It joins a steered front wheel to its upright pin, on the left and on the right of an indoor rover; 1,000 a year. The datum is the pin's axis at axle height, x outward, y to the rear. Two flanged ball bearings, 8 x 16 x 5 mm, run on the pin between fixed plates at z = ±21.5. The wheel's stub axle has a 10.04 mm press shank, 16 mm long, along x, and its collar seats at x = 34. A tie rod's ball is bolted at (−13, 36) with an M3 screw, over a shim that lies 3.5 mm above axle height on both sides of the rover. The wheel brings 120 N upward at x = 68, and the tie rod up to 240 N. A fixed plate's edge stands at x = −15 at axle height, from y = −14 to −2, and slants away from there to (−49, 25). In steering, the tie rod's end swings 28° inward and 22° outward about the pin.

Left and right would normally be two pieces. I make the block alike above and below the axle, with an arm 7 mm thick in its middle plane. Turned over, it serves the other side, and the shim still lies 3.5 mm above the axle.

The body is 25 mm high and 22 mm wide, with 4 mm corners that pass the fixed plate's edge by at least 1 mm as it turns. One straight bore of 15.985 mm takes both bearings. It is cut in a single set-up, so the two seats line up, and 3 mm of wall remains beside it. The stub's 10 mm hole is 18 mm deep and stops 8 mm short of this bore.

The arm is 10 mm wide. With 240 N at about 27 mm from the body, it sees 6.4 N m / 117 mm³ = 55 MPa, and 6 mm fillets ease its root. Milled 6061-T6 suits both the bores and the load, and no casting die has to be paid for.

The part in build123d (millimetres):

```python
"""Knuckle. Alike above and below the axle, so that the right one is the left one turned over."""

import math
from build123d import *

SIDES = (1, -1)
CLEAR = {3: 3.4, 4: 4.5, 5: 5.5, 6: 6.6}  # clearance holes, ISO 273 medium
EDGE, BREAK = 0.5, 0.3  # lead-ins
F688 = (8, 16, 5, 18, 1.1, 10.6, 14)
F6800 = (10, 19, 5, 21, 1, 12.9, 17)
SEAT_8, SEAT_10 = (size[1] - 0.015 for size in (F688, F6800))  # the middle of N7, for the outer rings
KNUCKLE_W, KNUCKLE_H, KNUCKLE_OUT, KNUCKLE_R = 22, 25, 34, 4
ARM, ARM_T, ARM_END_R, ARM_ROOT_R = (-13, 36), 7, 5, 6
STUB_SHANK_D = 10
STUB_HOLE = 18


def knuckle_sketch(with_arm):
    half = KNUCKLE_W / 2
    with BuildSketch() as outline:
        with Locations(((KNUCKLE_OUT - half) / 2, 0)):
            RectangleRounded(KNUCKLE_OUT + half, KNUCKLE_W, KNUCKLE_R)
        if with_arm:
            with Locations((ARM[0] / 2, ARM[1] / 2)):
                SlotCenterToCenter(math.hypot(*ARM), 2 * ARM_END_R, rotation=math.degrees(math.atan2(ARM[1], ARM[0])))
            root = outline.vertices().filter_by_position(Axis.X, -half + 0.01, half).filter_by_position(Axis.Y, half - KNUCKLE_R + 0.01, half + 0.01)
            fillet([root.sort_by(Axis.X)[0], root.sort_by(Axis.X)[-1]], ARM_ROOT_R)
    return outline.sketch


with BuildPart() as knuckle:
    extrude(knuckle_sketch(False), KNUCKLE_H / 2, both=True)
    extrude(knuckle_sketch(True), ARM_T / 2, both=True)
    for side in SIDES:
        with Locations(Plane((0, 0, side * KNUCKLE_H / 2), z_dir=(0, 0, side))):
            CounterSinkHole(SEAT_8 / 2, SEAT_8 / 2 + BREAK, KNUCKLE_H / 2, 90)
    with Locations(ARM):
        Cylinder(CLEAR[3] / 2, ARM_T, mode=Mode.SUBTRACT)
    with Locations(Plane.YZ.offset(KNUCKLE_OUT)):
        CounterSinkHole(STUB_SHANK_D / 2, STUB_SHANK_D / 2 + EDGE, STUB_HOLE, 90)

result = knuckle.part
```
